Each core of a data cable is pushed sideways onto a metal terminal that must reach the copper without stripping. Design that terminal. Heights are from the circuit board's face.

- Core: copper 0.40 to 0.65 mm, insulated to 1.0 to 1.6 mm, lying across the terminal.
- When home, the core's far side is 10.1 mm above the board.
- Board: 1.6 mm thick, plated hole 1.0 mm. Contacts nearby are already soldered, so this joint should need no heat.
- The terminal stands in a plastic tower that ends at 11.05 mm. Its slot there is about 2.2 mm wide and 0.54 mm thick, and backs the terminal's edges.
- Terminals stand edgewise in a row, at 2.5 mm pitch.
- Push: up to 33 N for the thickest core, an estimate.
- The grip must last for years in dry rooms at −20 to +70 °C.
- Eight per jack, so 4,000,000 a year.

Four million a year means strip from a progressive die: phosphor bronze, 0.35 mm thick, tinned after stamping.

The blade is 2 mm wide and 10.9 mm tall, just below the tower's end. Its slot is 0.28 mm wide, narrower than the thinnest copper by 0.12 mm, so the two tines always stay sprung against the conductor. It is also 0.8 of the strip's thickness, about the narrowest a punch will stand. The slot's mouth flares over the top 0.7 mm, and its sheared edges cut the insulation.

The slot ends 6.8 mm above the board. A 1 mm core sits at 9.6 mm, so the tines are 2.8 mm long to the wire. Each is 0.86 mm wide and is backed by the tower once it has spread. The thickest copper still sets them a little, so a thin wire should not follow it.

The tail has a 0.35 mm eye, which closes as it is pressed into the 1.0 mm hole, so that no solder is needed. It can close only near its middle. The hole takes 0.35 mm strip up to 0.94 mm wide, so straight sides 1.1 mm apart would be 0.16 mm too wide at the stiff shoulder and at the eye's foot, where the metal is solid, and would cut the hole's plating. The sides therefore bow. The tail is 1.08 mm wide only at 0.6 mm below the board's face, where the eye gives up 0.14 mm, and 0.85 mm at the face and at the eye's foot, which also clears a hole 0.05 mm too small. The bow's crest is rounded, to slide along the plating.

The part in CadQuery (millimetres):

```python
"""IDC."""

import cadquery as cq

board_t = 1.6
idc_w = 2
idc_t = 0.35
idc_l = 10.9
idc_slot = 0.28
idc_root = 6.8
idc_mouth = 0.7
idc_tail = 1.1
idc_waist = 0.85
bow_y = -0.6
needle_w = 0.35
needle_ends = (-1, 0.4)


def idc_corners():
    """From the shoulder that stands on the board: bowed tail, blade, and a slot for AWG 26 to 22 whose mouth cuts the insulation."""
    x, slot = idc_w / 2, idc_slot / 2
    half = [(0.25, -board_t), (idc_waist / 2, needle_ends[0] - needle_w / 2), (idc_tail / 2, bow_y), (idc_waist / 2, 0), (x, 0), (x, idc_l), (x - 0.25, idc_l), (slot, idc_l - idc_mouth), (slot, idc_root)]
    return half + [(-u, v) for u, v in half[::-1]]


idc = (
    cq.Workplane("XY")
    .polyline(idc_corners())
    .close()
    .extrude(idc_t)
    .edges("|Z")
    .edges(cq.selectors.BoxSelector((-idc_slot, idc_root - 0.1, -1), (idc_slot, idc_root + 0.1, 1)))
    .fillet(0.13)
    .edges("|Z")
    .edges(cq.selectors.BoxSelector((-idc_w, bow_y - 0.1, -1), (idc_w, bow_y + 0.1, 1)))  # the bow's crest, which slides along the plating
    .fillet(0.5)
)

# eye of a press-in tail, IEC 60352-5
eye = (
    cq.Workplane("XY")
    .center(0, sum(needle_ends) / 2)
    .slot2D(needle_ends[1] - needle_ends[0] + needle_w, needle_w, 90)
    .extrude(idc_t)
)

result = idc.cut(eye)
```
